Where a robot arm's neck turns in its base, the bearing is open to dust from above and needs a fixed cover, 1,200 a year. Heights count from the cover's seat in the base, which is a recess 78 mm wide and 2 mm deep: the bearing's outer ring, 65 mm across, stands about 0.3 mm above the seat and must not be touched, and a 60 mm disc on the neck turns between 1 and 4 mm. The cover goes on last, from above, over a neck that measures 56.1 mm across its corners; it bears no load but handling, and must not come loose.

A plain ring can pass over the neck and needs no screws if it is pressed in. I turn it from 6061 tube and part it off.

Its outside is 78.08 mm, so it is 0.08 mm tight in the recess. The stress is highest at the bore, which would close by 0.084 mm if the base didn't yield at all. Even that is only 0.084 / 61 × 69,000 = 95 MPa, well within the alloy's strength. A chamfer leads it in.

The 61 mm bore clears the turning disc by 0.5 mm all round, a narrow gap for dust, and passes the neck's corners. From below the ring is recessed 0.6 mm deep and 66 mm wide, which leaves 0.3 mm over the bearing. At 2.5 mm high it stands 0.5 mm out of the base.

The part in build123d (millimetres):

```python
"""Bright ring."""

from build123d import *

LEAD = 0.3
SHRINK = 0.08
FLOAT = 0.3
SUPPORT = (50, 65, 7)
BRIGHT_RING = (61, 78)


def outline(points):
    """A face through corners (x, y) or (x, y, radius)."""
    face = Face(Wire.make_polygon([p[:2] for p in points]))
    for x, y, radius in (p for p in points if len(p) == 3 and p[2]):
        face = face.fillet_2d(radius, [face.vertices().sort_by_distance((x, y, 0))[0]])
    return face if face.normal_at().Z > 0 else -face


def turned(points, mode=Mode.ADD):
    """Revolves a section about z; a corner is (r, z), (r, z, chamfer) or (r, z, 0, radius)."""
    corners = []
    for a, b, c in zip(points[-1:] + points[:-1], points, points[1:] + points[:1]):
        if len(b) == 3:
            corners += [tuple(Vector(b[:2]) + (Vector(p[:2]) - Vector(b[:2])).normalized() * b[2])[:2] for p in (a, c)]
        else:
            corners.append((*b[:2], *b[3:]))
    revolve(Plane.XZ * outline(corners), Axis.Z, mode=mode)


bore, r = BRIGHT_RING[0] / 2, (BRIGHT_RING[1] + SHRINK) / 2
recess, depth = SUPPORT[1] / 2 + 0.5, 2 * FLOAT  # clears the support bearing's outer ring, wherever the neck puts it
with BuildPart() as ring:
    turned([(bore, depth), (recess, depth), (recess, 0), (r, 0, LEAD), (r, 2.5), (bore, 2.5, LEAD)])

result = ring.part
```
